An upper cover, 50,000 a year, must mount a micro servo, guide its output, stop its travel and keep out drips. In mm from the centre of its 23.2 x 12.3 rim, the host's plate lies at height 2.1, with 2 mm screws at x ±14.5. At x -5.5 sit an 8 x 2 bearing (underside 7.6, 0.1 free to rise, 71 N sideways), a 4.95 journal and wheels of 4.93 radius; the horn sweeps above 11.2. At x 0.5 a 1.2 pin ends at 9.8, with a wheel of 4.7 radius up to 3.4 and a pinion of 1.86 up to 7.6. The output wheel, 3.6 to 7.5 high, drops from 4.84 to 4.0 radius over 172° facing -x, and must stop 75° each way under 50 N. Four 1.2 screws enter 3.2 at x ±9.9, y ±4.45. The gear deck below aligns it by a 0.8 high spigot, 5.06 radius about x 5.5 with its ends at x 4.5, and by two lugs as high at x -2.5, reaching y ±5.06. A 6.3 x 9.5 x 0.2 label lies sunk in its roof.

One moulding in PC-ABS can hold the bearing, pin and stop in line, and at 50,000 a year it repays its mould.

The turret is 11.8 mm across, leaving about 1.8 mm of wall round the 8.05 mm bearing seat. The seat ends 0.1 mm above the bearing, so closing the cover cannot clamp the output. Above it a lip stands 0.1 mm off the journal; grease fills that gap against drips.

The pin's socket starts at 7.7 mm and is 2.3 mm deep, so 2.1 mm of pin enters it and the end stays free. A boss covers it, and its tip ends at 11.0 mm, below the horn.

The stop rib spans 22°, because 172° less 22° leaves 75° each way. It overlaps the wheel by 0.69 mm over 3.9 mm, and 50 N puts 19 MPa on it.

Tabs 2.7 mm thick carry 2.6 mm holes for the host's screws. The housing screws form their own threads in 0.95 mm pilots.

The part in CadQuery (millimetres):

```python
"""Top cover. Origin: the middle of the rim."""

import cadquery as cq
from math import asin, cos, degrees, radians, sin, tan

CASE_L, CASE_W, CASE_R = 23.2, 12.3, 0.8
WALL = 1.0
DRAFT = 0.5  # degrees
EDGE_R, ROOT_R = 0.3, 0.15
LEAD_IN = 0.3
SLIP_FIT, SEAT_FIT = 0.02, 0.05  # play on the diameter
BOTTOM_H, MIDDLE_H = 4.7, 13.3
SEAM_Z = BOTTOM_H + MIDDLE_H
SCREW_INSET = 1.7
SCREW_X, SCREW_Y = CASE_L / 2 - SCREW_INSET, CASE_W / 2 - SCREW_INSET
SCREWS = [(sx * SCREW_X, sy * SCREW_Y) for sx in (-1, 1) for sy in (-1, 1)]
STAGE_2_MODULE, STAGE_2_PINION, STAGE_2_WHEEL = 0.2, 12, 48
OUTPUT_X = -5.5
PIN_X = OUTPUT_X + STAGE_2_MODULE * (STAGE_2_PINION + STAGE_2_WHEEL) / 2
FACE_1, FACE_2, FACE_3, FACE_4 = 0.8, 1.2, 2.0, 3.9  # widths of the wheels
WHEEL_GAP = 0.2
GEAR_1_Z = 17.0
GEAR_2_Z = GEAR_1_Z + FACE_1 + WHEEL_GAP
GEAR_3_Z = GEAR_2_Z + FACE_2 + WHEEL_GAP
OUTPUT_Z = GEAR_3_Z + FACE_3 + WHEEL_GAP
SHOULDER_H = 0.1  # keeps the bearing's outer ring off the output wheel
BEARING_FLOAT = 0.1  # under the turret's shoulder, so that closing the cover can't clamp the output
BEARING_Z = OUTPUT_Z + FACE_4 + SHOULDER_H
CEILING_Z = BEARING_Z + BEARING_FLOAT
PIN_D = 1.2
STOP_RIB_R, STOP_RIB_ANGLE = 4.15, 22  # the top cover's rib that the last teeth meet
BEARING_BORE, BEARING_D, BEARING_W = 5, 8, 2  # MR85
JOURNAL_D = BEARING_BORE - SEAT_FIT
TAB_L, TAB_Z, TAB_T = 33, 2.1, 2.7
TAB_HOLE_D, TAB_HOLE_PITCH = 2.6, 29
SKIRT_STEP_X, SKIRT_STEP = 10.7, 0.12  # under the tabs the skirt's ends are set in
RIDGE_X, RIDGE_H, SLOPE, BACK_SLOPE, BLEND_R = -6.0, 8.3, 12, 15, 15
BACK_WALL_X, BACK_WALL_LEAN = -11.3, 2
TURRET_D, TURRET_H, TURRET_EDGE_R, TURRET_HOLE_D = 11.8, 10.8, 0.5, 5.5
DISH_D, DISH_DEPTH = 8.5, 0.1
BOSS_D, BOSS_H, BOSS_EDGE_R = 5.2, 9.4, 0.4
TIP_D, TIP_H, TIP_EDGE_R = 2.4, 11.0, 0.2
GATE_D, GATE_WELL_D, GATE_WELL_DEPTH = 1.0, 1.6, 0.1
LABEL_X, RECESS_L, RECESS_W, RECESS_R, RECESS_DEPTH = 6.7, 6.8, 10.0, 0.8, 0.25
ROOF_T = 1.2
ROOM_R, WHEEL_ROOM_R = 5.1, 5.05  # round-ended gear room
PINION_ROOM_D, PIN_SOCKET_DEPTH = 4.1, 2.3
RACE_RELIEF_D, RACE_RELIEF_DEPTH = 6.8, 0.1  # clears the bearing's inner ring
GREASE_GAP, GREASE_LIP_DEPTH = 0.1, 0.2  # a lip down in the turret's hole; grease in its gap keeps out drips
KEY_RIB_T, KEY_RIB_Y = 0.9, 4.35  # two ribs that the ends of the deck's spigot bear on
SCREW_PILOT_D, SCREW_PILOT_DEPTH = 0.95, 3.8
SPIGOT_PLAY = 0.04
SPIGOT_X = 4.5


def polar(radius, angle):
    return radius * cos(radians(angle)), radius * sin(radians(angle))


def lead_in(d, size=LEAD_IN):
    """The cone that chamfers the mouth of a hole of diameter d, which runs up from the origin."""
    return cq.Workplane(obj=cq.Solid.makeCone(d / 2 + size, d / 2, size))


def sector(r0, r1, angle, z, grow=0.0):
    """Part of a ring around the output, centred on -x, at height z, with all its sides moved out by grow."""
    r0, r1 = r0 - grow, r1 + grow
    a0, a1 = [angle / 2 + degrees(asin(grow / r)) for r in (r0, r1)]
    return (
        cq.Workplane(origin=(OUTPUT_X, 0, z))
        .moveTo(*polar(r1, 180 - a1))
        .threePointArc(polar(r1, 180), polar(r1, 180 + a1))
        .lineTo(*polar(r0, 180 + a0))
        .threePointArc(polar(r0, 180), polar(r0, 180 - a0))
        .close()
        .val()
    )


def gear_room():
    """The plan of the top cover's hollow, which the deck's spigots follow."""
    return cq.Workplane().slot2D(2 * (ROOM_R - OUTPUT_X), 2 * ROOM_R)


def roof_height(x):
    return RIDGE_H - (x - RIDGE_X) * tan(radians(SLOPE))


def roof_plane(x, depth=0.0):
    """The top cover's long slope at x, sunk by depth."""
    s, c = sin(radians(SLOPE)), cos(radians(SLOPE))
    return cq.Plane((x - depth * s, 0, roof_height(x) - depth * c), (c, 0, -s), (s, 0, c))


def rounded_rect(length, width, r):
    return cq.Sketch().rect(length, width).vertices().fillet(r)


def bore(x, z, d, h):
    return cq.Workplane(origin=(x, 0, z)).circle(d / 2).extrude(h)


def drum(x, d, h, r):
    return (
        cq.Workplane(origin=(x, 0, tab_top - WALL))
        .circle(d / 2)
        .extrude(h - tab_top + WALL, taper=DRAFT)
        .edges(">Z")
        .fillet(r)
    )


tab_top, lean = TAB_Z + TAB_T, TAB_Z * tan(radians(DRAFT))
foot_x = RIDGE_X + (RIDGE_H - tab_top) / tan(radians(SLOPE))
eave_h = RIDGE_H - (RIDGE_X - BACK_WALL_X) * tan(radians(BACK_SLOPE))
eave_x = BACK_WALL_X + (eave_h - tab_top) * tan(radians(BACK_WALL_LEAN))
ceiling = CEILING_Z - SEAM_Z

wheel_room = (
    cq.Sketch()
    .push([(OUTPUT_X, 0)])
    .circle(WHEEL_ROOM_R + ceiling * tan(radians(DRAFT)) / 2)
    .reset()
    .push([(PIN_X, 0)])
    .circle(PINION_ROOM_D / 2)
    .reset()
    .clean()
)
key_rib_growth = 2 * RIDGE_H * tan(radians(DRAFT))
key_ribs = (
    cq.Workplane(origin=(SPIGOT_X - SPIGOT_PLAY - KEY_RIB_T / 2, KEY_RIB_Y + CASE_W / 2, 0))
    .rect(KEY_RIB_T, CASE_W)
    .workplane(offset=RIDGE_H)
    .rect(KEY_RIB_T + key_rib_growth, CASE_W + key_rib_growth)
    .loft(ruled=True)
    .mirror("XZ", union=True)
)
room = (
    gear_room()
    .extrude(RIDGE_H, taper=DRAFT)
    .cut(cq.Workplane(roof_plane(0, ROOF_T)).rect(2 * CASE_L, 2 * CASE_L).extrude(CASE_L))
    .cut(
        cq.Workplane(origin=(OUTPUT_X - CASE_L, 0, tab_top))
        .box(CASE_L, CASE_W, RIDGE_H, centered=(False, True, False))
    )
    .union(cq.Workplane().placeSketch(wheel_room).extrude(ceiling, taper=DRAFT))
    .cut(key_ribs)
)

# the blend at the turret's foot
cove = (
    cq.Workplane(roof_plane(OUTPUT_X))
    .rect(CASE_L, CASE_L)
    .extrude(-ROOF_T)
    .union(
        cq.Workplane(origin=(OUTPUT_X, 0, tab_top - WALL))
        .circle(TURRET_D / 2)
        .extrude(RIDGE_H + WALL - tab_top + 2 * WALL, taper=DRAFT)
    )
    .edges(cq.selectors.NearestToPointSelector((OUTPUT_X, 0, roof_height(OUTPUT_X))))
    .fillet(ROOT_R)
    .intersect(
        cq.Workplane(origin=(OUTPUT_X, 0, tab_top))
        .box(TURRET_D / 2 + WALL, CASE_W - 3 * EDGE_R, RIDGE_H - tab_top, centered=(False, True, False))
    )
)

# Tabs and roof
blend = BLEND_R * tan(radians(SLOPE / 2))
side = (
    cq.Workplane("XZ")
    .moveTo(-TAB_L, 0)
    .lineTo(TAB_L, 0)
    .lineTo(TAB_L, tab_top)
    .lineTo(foot_x + blend, tab_top)
    .tangentArcPoint(
        (foot_x - blend * cos(radians(SLOPE)), tab_top + blend * sin(radians(SLOPE))), relative=False
    )
    .lineTo(RIDGE_X, RIDGE_H)
    .lineTo(eave_x, eave_h)
    .lineTo(BACK_WALL_X, tab_top)
    .lineTo(-TAB_L, tab_top)
    .close()
    .extrude(CASE_W, both=True)
)
cover = (
    cq.Workplane(origin=(0, 0, TAB_Z))
    .placeSketch(rounded_rect(TAB_L, CASE_W - 2 * lean, CASE_R))
    .extrude(RIDGE_H, taper=DRAFT)
    .intersect(side)
    .edges()
    .filter(lambda e: min(e.startPoint().z, e.endPoint().z) > tab_top - 0.01)
    .filter(
        lambda e: abs(e.Center().y) > 1
        or abs(e.Center().x) > CASE_L / 2
        or abs(e.Center().x - eave_x) < 0.01
    )
    .fillet(EDGE_R)
)

# Skirt
cover = cover.union(
    cq.Workplane()
    .placeSketch(rounded_rect(CASE_L, CASE_W - 2 * SKIRT_STEP, CASE_R))
    .extrude(TAB_Z, taper=-DRAFT)
).union(cq.Workplane().rect(2 * SKIRT_STEP_X, CASE_W).extrude(TAB_Z, taper=DRAFT))

# Pin boss and its tip, each blended at the foot, and the turret
cover = (
    cover.union(drum(PIN_X, BOSS_D, BOSS_H, BOSS_EDGE_R))
    .edges(cq.selectors.NearestToPointSelector((PIN_X, 0, roof_height(PIN_X))))
    .fillet(ROOT_R)
    .union(drum(PIN_X, TIP_D, TIP_H, TIP_EDGE_R))
    .edges(
        cq.selectors.BoxSelector(
            (PIN_X - TIP_D / 2, -TIP_D / 2, BOSS_H - ROOT_R),
            (PIN_X + TIP_D / 2, TIP_D / 2, BOSS_H + ROOT_R),
            boundingbox=True,
        )
    )
    .fillet(ROOT_R)
    .union(drum(OUTPUT_X, TURRET_D, TURRET_H, TURRET_EDGE_R))
    .union(cove)
    .cut(bore(OUTPUT_X, TURRET_H, DISH_D, -DISH_DEPTH))
    .cut(bore(OUTPUT_X, TURRET_H, TURRET_HOLE_D, -(DISH_DEPTH + GREASE_LIP_DEPTH)))
    .cut(bore(OUTPUT_X, TURRET_H, JOURNAL_D + 2 * GREASE_GAP, -TURRET_H))
    .cut(
        cq.Workplane(origin=(PIN_X, 0, TIP_H))
        .circle(GATE_WELL_D / 2)
        .circle(GATE_D / 2)
        .extrude(-GATE_WELL_DEPTH)
    )
)

# Label recess and mounting holes
cover = cover.cut(
    cq.Workplane(roof_plane(LABEL_X, RECESS_DEPTH))
    .placeSketch(rounded_rect(RECESS_L, RECESS_W, RECESS_R))
    .extrude(2 * RECESS_DEPTH, taper=-SLOPE - 3)
).cut(cq.Workplane().rarray(TAB_HOLE_PITCH, 1, 2, 1).circle(TAB_HOLE_D / 2).extrude(RIDGE_H))

# Gear room, bearing seat, pin socket and screw pilots
cover = (
    cover.cut(room)
    .cut(bore(OUTPUT_X, ceiling, BEARING_D + SEAT_FIT, BEARING_W))
    .cut(lead_in(BEARING_D + SEAT_FIT).translate((OUTPUT_X, 0, ceiling)))
    .cut(bore(OUTPUT_X, ceiling, RACE_RELIEF_D, BEARING_W + RACE_RELIEF_DEPTH))
    .cut(bore(PIN_X, ceiling, PIN_D + SLIP_FIT, PIN_SOCKET_DEPTH))
    .cut(lead_in(PIN_D + SLIP_FIT).translate((PIN_X, 0, ceiling)))
    .cut(cq.Workplane().pushPoints(SCREWS).circle(SCREW_PILOT_D / 2).extrude(SCREW_PILOT_DEPTH))
)

# Stop rib, beside the output wheel and wholly outside the bearing's seat
rib_z, rib_h = OUTPUT_Z - SEAM_Z, CEILING_Z - OUTPUT_Z + LEAD_IN
rib_foot = sector(STOP_RIB_R, ROOM_R + WHEEL_GAP, STOP_RIB_ANGLE, rib_z)
rib_top = sector(
    STOP_RIB_R, ROOM_R + WHEEL_GAP, STOP_RIB_ANGLE, rib_z + rib_h, grow=rib_h * tan(radians(DRAFT))
)
cover = cover.union(cq.Workplane(obj=cq.Solid.makeLoft([rib_foot, rib_top], True)))

result = cover
```
